The cover over a robot shoulder's motor is yours. It keeps purge air (30 mbar) in and paint out, and takes knocks.

Datum: the shoulder's flat seat, h = 0, and the turning axis, u = v = 0. The seat's outer corners (u, v) are (−57, −108), (116, −108), (145, −52), (145, 46), (124, 67), (−57, 67). M5 threads: (153, 0), (95, 76), (−30, 76), (118, −78). Washers 1 mm thick lie under the cover at each screw, with a soft gasket between.

The motor stands at (82.5, 0): 100 mm square, its corners notched 16.8 mm each way, up to h = 11, then 76 mm round up to h = 41. Its plug reaches v = −62 below h = 36.

At u = −58 the shoulder rises as a wall. Its roof falls along h = 119 − u/2, with 45° bevels that start 27 mm inside each flank. Continue that roof. Quantity: 300 a year.

A sloping, bevelled shell of this size at 300 a year suits sand casting, in A356. It is cast rim up, with 1° of draft. Only the rim is faced, and the screw seats are sunk.

Load hardly matters: 3,000 Pa on 0.035 m² lifts with 105 N, shared by four M5 screws. The 6 mm wall is for casting and knocks.

The roof and its bevels lie in the shoulder's own planes, so the two read as one body. The high end stands at u = −55.5, which leaves 2.5 mm to the shoulder's wall for casting tolerance. A further bevel takes off the low rear edge, and still clears the motor's round end.

Three screws lie outside the wall and get ears, 8 mm thick under the heads. The fourth lies inside, so a column comes down from the roof to the rim, with a 10 mm well for screw and key.

The part in CadQuery (millimetres):

```python
"""Hood, the cover over the motor. Here x = h + 298, y = u and z = v."""

import math
import cadquery as cq

X = cq.Vector(1, 0, 0)
Z = cq.Vector(0, 0, 1)
DRAFT = 1
STOCK = 2  # on the machined faces of castings
CLEARANCE = 5.5
COUNTERBORE = 10

SHOULDER_SIDES = (-108, 67)
HOOD_SEAT = 298
HOOD_END = -58
HOOD_WALL = 6
ROOF_AT, ROOF_SLOPE, ROOF_BEVEL, REAR_BEVEL = 417, 0.5, 27, ((358, 118), (326, 145))  # the roof crosses the turning axis at x = ROOF_AT
REAR_CORNERS = (((116, -108), (145, -52)), ((145, 46), (123, 68)))
EAR_R, EAR_T, HOOD_EARS, HOOD_BOSS = 9, 8, [(153, 0), (95, 76), (-30, 76)], (118, -78)
HOOD_GAP = 1
HOOD_RIM = HOOD_SEAT + HOOD_GAP


def trim(body, *planes):
    """Cuts away what lies outside planes given as (point, normal)."""
    for point, normal in planes:
        body = body.cut(cq.Workplane(cq.Plane(point, normal=normal)).rect(1000, 1000).extrude(500))
    return body


def roof_planes(wall=0):
    """The sloping roof that hood and shoulder share, and its two bevels."""
    up = cq.Vector(1, ROOF_SLOPE, 0).normalized()
    planes = [(cq.Vector(ROOF_AT, 0, 0), up)]
    for side, way in zip(SHOULDER_SIDES, (-1, 1)):
        planes.append((cq.Vector(ROOF_AT, 0, side - way * ROOF_BEVEL), (up + Z * way).normalized()))
    return [(p - n * wall, n) for p, n in planes]


def hood_plan(wall=0):
    (a, b), (c, d) = REAR_CORNERS
    points = [(HOOD_END + 2.5, SHOULDER_SIDES[0]), a, b, c, d, (HOOD_END + 2.5, d[1])]
    plan = cq.Workplane("YZ", origin=(HOOD_RIM - STOCK, 0, 0)).polyline(points).close()
    return plan.offset2D(-wall, "intersection") if wall else plan


def hood_shape(wall=0):
    (x0, y0), (x1, y1) = REAR_BEVEL
    bevel = cq.Vector(y1 - y0, x0 - x1, 0).normalized()
    shape = hood_plan(wall).extrude(ROOF_AT + 40 - (HOOD_RIM - STOCK), taper=DRAFT)
    shape = trim(shape, *roof_planes(wall), (cq.Vector(x0, y0, 0) - bevel * wall, bevel))
    return (
        shape.edges()
        .filter(lambda e: e.Center().x > HOOD_RIM and e.BoundingBox().ymax > HOOD_END + 20)
        .fillet(6 if wall else 8)
    )


def hood_outside():
    body = hood_shape()
    for y, z in HOOD_EARS:
        if z == 0:
            width, height, y = EAR_R + 14, 2 * EAR_R, y + (EAR_R - 14) / 2
        else:
            width, height, z = 2 * EAR_R, EAR_R + 13, z + (EAR_R - 13) / 2
        ear = cq.Sketch().rect(width, height).vertices().fillet(3)
        body = body.union(
            cq.Workplane("YZ", origin=(HOOD_RIM - STOCK, y, z))
            .placeSketch(ear)
            .extrude(STOCK + EAR_T + 1, taper=DRAFT)
        )
    return body


def hood_room():
    length = ROOF_AT - (HOOD_RIM - 2 * STOCK)
    r = EAR_R + 6
    boss = cq.Solid.makeCone(
        r, r - length * math.tan(math.radians(DRAFT)), length, cq.Vector(ROOF_AT, *HOOD_BOSS), X * -1
    )
    return hood_shape(HOOD_WALL).cut(cq.Workplane(obj=boss))


hood = trim(hood_outside().cut(hood_room()), (cq.Vector(HOOD_RIM, 0, 0), X * -1))

# the screws' heads bear at this level
heads = cq.Workplane("YZ", origin=(HOOD_RIM + EAR_T, 0, 0))
hood = (
    hood.cut(heads.pushPoints(HOOD_EARS).circle(COUNTERBORE / 2).extrude(2))
    .cut(heads.pushPoints([HOOD_BOSS]).circle(COUNTERBORE / 2).extrude(62))
    .cut(
        cq.Workplane("YZ", origin=(HOOD_RIM - 1, 0, 0))
        .pushPoints(HOOD_EARS + [HOOD_BOSS])
        .circle(CLEARANCE / 2)
        .extrude(EAR_T + 1.5)
    )
)

result = hood
```
